A light spring behind a solenoid's armature sets the lowest pressure of a hydraulic valve. This part backs the spring, adjusts it from outside and seals the oil in. Distances count outward from its spring face.

- Spring: 6.5 mm outside diameter, about 1 N.
- Cover: 10 mm bore, open inward, smooth from 0.9 mm to a floor at 7 mm; then an M5 thread to 12 mm.
- An M5 lock nut, 2.7 mm high, stands at 12 mm.
- A closing cap leaves room up to 20.5 mm.
- Travel 1 mm each way, with a stop at both ends; the seal must stay in the smooth bore.
- Turned by screwdriver with the nut slack.
- Oil normally unpressurised, in the worst case at 210 bar.
- 3,000 a year.

Oil at 210 bar pushes on the full 10 mm bore with 78.5 mm² x 21 MPa = 1.65 kN, and the M5 thread has to hold it. The weakest section under this load is the 3.8 mm relief behind the head: 11.3 mm² at 146 MPa. Free-cutting steel 11SMnPb30 bears this, and the whole piece is turned from bar.

The head is 9.9 mm across and 6 mm long, with a groove for a 2 mm O-ring, squeezed by a quarter. At the inward end of travel the groove starts 1.05 mm from the old zero, still inside the smooth bore.

The head stands 1 mm short of the bore's floor, which stops it outward. A clip groove at 15.7 mm lies 1 mm beyond the nut, and the clip stops it inward.

The stem ends at 19 mm, so 0.5 mm remains under the cap with the adjuster fully out. Its end is slotted.

The part in FreeCAD (millimetres):

```python
"""Bias adjuster."""

import FreeCAD as App
import Part
from FreeCAD import Vector

PITCH = {3: 0.5, 4: 0.7, 5: 0.8, 8: 1.25}
GLAND_DEPTH = 1.5
GLAND_W = 2.7
BACKUP_W = 1.4
CLIPS, CLIP_PLAY = {5: (3.2, 7, 0.6), 8: (6, 12, 0.7)}, 0.05  # DIN 6799, by the stem: groove, outside, thickness
NUTS = {5: (8, 2.7), 8: (13, 4)}  # ISO 4035: flats, height
SLOT_W, SLOT_DEPTH = 1.2, 1.5
TUBE_PLAY = 0.1
ADJUSTER_AT, ADJUSTER_D, ADJUSTER_HEAD, ADJUSTER_STEM, ADJUSTER_L, ADJUSTER_TRAVEL = 11.5, 10, 6, 5, 19, 1
NUT_AT = 23.5
BIAS_CLIP_AT = NUT_AT + NUTS[ADJUSTER_STEM][1] + ADJUSTER_TRAVEL


def thread_end(d, pitch, shoulder, tip):
    """Outline of a threaded stub: relief at the shoulder, chamfer at the tip."""
    root = d / 2 - 0.75 * pitch
    return [(root, shoulder), (root, shoulder + 2 * pitch), (d / 2, shoulder + 2 * pitch), (d / 2, tip - 0.75 * pitch), (root, tip)]


def barrel(d, z0, z1, edge):
    """Outline of a cylinder with both edges broken."""
    return [(d / 2 - edge, z0), (d / 2, z0 + edge), (d / 2, z1 - edge), (d / 2 - edge, z1)]


def gland(d, z, side):
    """Root diameter, middle and width of the groove for an O-ring and its back-up ring."""
    return d - 2 * GLAND_DEPTH, z + side * BACKUP_W / 2, GLAND_W + abs(side) * BACKUP_W


def clip_groove(d, z):
    """The same for a clip that stands on z."""
    root, _, thickness = CLIPS[d]
    return root, z + (thickness - CLIP_PLAY) / 2, thickness + CLIP_PLAY


ADJUSTER_OUT = [*barrel(ADJUSTER_D - TUBE_PLAY, 0, ADJUSTER_HEAD, 0.3), *thread_end(ADJUSTER_STEM, PITCH[ADJUSTER_STEM], ADJUSTER_HEAD, ADJUSTER_L)]
ADJUSTER_GLAND = (ADJUSTER_D, 3.4, 0)


def turned(outside):
    """The solid of revolution inside an outline."""
    corners = [*outside, (0, outside[-1][1]), (0, outside[0][1]), outside[0]]
    profile = Part.Face(Part.makePolygon([Vector(r, 0, z) for r, z in corners]))
    return profile.revolve(Vector(0, 0, 0), Vector(0, 0, 1), 360)


def groove(root, z, width):
    """The ring to cut for a groove round the z axis."""
    base = Vector(0, 0, z - width / 2)
    return Part.makeCylinder(root, width, base).cut(Part.makeCylinder(root / 2, width, base))


def driver_slot(z):
    return Part.makeBox(20, SLOT_W, 2 * SLOT_DEPTH, Vector(-10, -SLOT_W / 2, z - SLOT_DEPTH))


adjuster = turned(ADJUSTER_OUT)
adjuster = adjuster.cut(groove(*gland(*ADJUSTER_GLAND)))
adjuster = adjuster.cut(groove(*clip_groove(ADJUSTER_STEM, BIAS_CLIP_AT - ADJUSTER_AT)))
adjuster = adjuster.cut(driver_slot(ADJUSTER_L))

result = adjuster
Part.show(result)
```
